Please design the closure for the ends of the track's two main beams. Each beam is a hollow section of S355, 120 wide, 200 high and 8 thick in the wall, with outer corners of 16 mm radius. It lies with the 200 side upright.

The closure keeps dirt and tools out of the beam. It carries no working load, but gets knocked when the bed is slung about. It goes on while the bed is being welded, so the hot air inside needs a way out, and later any water that has gathered should mostly run off. Nothing may stand out past the beam's sides, top or underside, and there are 100 mm free beyond its end. The rail's seat is already welded along the beam's top, and reaches 15 mm past that end. The yearly need is 800.

A flat plate on the beam's end is enough. It is 120 x 200, flush with the section on all four sides, and 8 thick like the beam's wall, so that both sides of the weld heat alike. I cut it from S355, which welds to the beam without special care, and it is painted with the bed. The rail's seat hides the top seam but reaches 7 mm past the plate, so a 4 mm fillet in the corner under it closes that side. On the other three sides the weld is ground flush.

The corners have a radius of 4, so they stand a little outside the section's own rounder corners but stay inside its width and height.

One hole of 10 mm lets the air out during welding. It sits on the middle line, 13 above the lower edge, so it is also the drain. Its lowest point is level with the beam's inner floor, so all but a film of the water runs off. With the hole 20 above the edge, its lowest point would be 7 mm above that floor, and up to 2.6 litres would stay behind in each beam. At 13 there are still 8 mm of plate below the hole, which keeps it clear of the weld.

CAD program (CadQuery, mm):

```python
"""Beam cap."""

import cadquery as cq

BEAM_END = 1875
TRACK_BEAM = (120, 200, 8, 2 * BEAM_END)
thickness = 8
windows = [(10, 0, -187)]  # vent and drain, its lowest point level with the beam's inner floor

flat = (
    cq.Workplane("XY")
    .center(0, -TRACK_BEAM[1] / 2)
    .rect(TRACK_BEAM[0], TRACK_BEAM[1])
    .extrude(thickness)
    .edges("|Z")
    .fillet(4)
)
for diameter, x, y in windows:
    flat = flat.cut(cq.Workplane("XY").center(x, y).circle(diameter / 2).extrude(thickness))

result = flat
```
